Four identical pivot pins join the arms of a lifting parallelogram to its outer head and to a pair of tie links, so 160 are needed a year. Positions count from the middle of the pin.

- At the head: two bearings of 35 mm bore, 28 mm wide, with outer faces at 115 mm. Outside them sit 35 mm bore sleeves in 15 mm cheeks, whose inner faces are at 118 mm. The sleeves are 19 mm long, so the stack measures 268 mm overall.
- At the tie links: bearings of the same bore, and 15 mm links with 35 mm holes. This stack also measures 268 mm overall.
- A 50 mm washer on each end, held by an M10 x 20 countersunk screw and 8 mm thick, must clamp the stack and not the pin.
- Worst load, estimated at the proof load: 43 kN at one bearing.
- The pins must come out for service from either side.

The bearing's middle is at 101 mm and the cheek's at 125.5, so 43 kN bends the pin over 24.5 mm: 1,050 Nm on 4,200 mm³, or 250 MPa. Structural steel would leave a factor of about 1.4. I turn the pin from quenched and tempered 42CrMo4, with a yield near 750 MPa at this diameter, which gives 3 and needs no heat treatment afterwards.

It is plain from end to end, 34.96 mm across, so it slides through bearings and sleeves from either side; a head or shoulder would fix the direction. A 1 mm chamfer leads it in.

The length is 267.6 mm, 0.4 less than the stack, so the washers press on sleeves or links and never on the pin. Each end is tapped M10 for 15 mm, enough for the 12 mm of screw that passes the washer. One length serves both places.

The part in build123d (millimetres):

```python
"""Head pin. One end is at z = 0; the middle, from which the brief counts, is at z = 133.8."""

from build123d import *

SLIP = 0.04
PITCH = {5: 0.8, 6: 1, 8: 1.25, 10: 1.5, 12: 1.75, 14: 2, 16: 2, 20: 2.5}
BOSS_L = 230
RING_T = 4
LINK_Y = BOSS_L / 2 + RING_T
PIN_D = 35
PIN_TAP = 15
PIN_SHORT = 0.4
CHEEK_T = 15
X = Vector(1, 0, 0)
Z = Vector(0, 0, 1)
CUT = Mode.SUBTRACT


def outline(corners):
    """A polygon; a third number rounds that corner."""
    with BuildSketch() as sketch:
        Polygon(*[corner[:2] for corner in corners], align=None)
        for x, y, radius in (corner for corner in corners if len(corner) > 2):
            fillet(sketch.vertices().sort_by_distance((x, y, 0))[0], radius)
    return sketch.sketch


def stepped(outside, inside=(), edge=0.5):
    """Half section of a turned piece that stands on z = 0, with a lead-in chamfer at each end and shoulder."""
    def side(steps, way):
        points, z, radii = [], 0, [way * d / 2 for d, _ in steps]
        for k, (r, (_, length)) in enumerate(zip(radii, steps)):
            low, high = (edge if r and all(r - other > 1.5 * edge for other in others) else 0 for others in (radii[:k], radii[k + 1:]))
            points += [(r - low, z), (r, z + low), (r, z + length - high), (r - high, z + length)]
            z += length
        return [(way * r, z) for r, z in dict.fromkeys(points)]
    return Plane.XZ * outline(side(outside, 1) + side(inside or [(0, sum(length for _, length in outside))], -1)[::-1])


def drill(diameter, spots, depth, face=Plane.XY):
    """Plain holes from a plane along its normal."""
    add([Solid.make_cylinder(diameter / 2, depth, face.shift_origin(face.from_local_coords(spot))) for spot in spots], mode=CUT)


def tap(size, spots, depth, face=Plane.XY, pitch=None):
    """Blind threads from a plane along its normal; the core hole goes three pitches deeper."""
    pitch = pitch or PITCH[size]
    drill(size, spots, depth, face)
    drill(size - pitch, spots, depth + 3 * pitch, face)


def face_at(origin, into, across):
    return Plane(origin, x_dir=across, z_dir=into)


diameter = PIN_D
length = 2 * (LINK_Y + CHEEK_T) - PIN_SHORT

with BuildPart() as piece:
    revolve(stepped([(diameter - SLIP, length)], edge=1), Axis.Z)
    tap(10, [(0, 0)], PIN_TAP)
    tap(10, [(0, 0)], PIN_TAP, face_at((0, 0, length), -Z, X))

result = piece.part
```
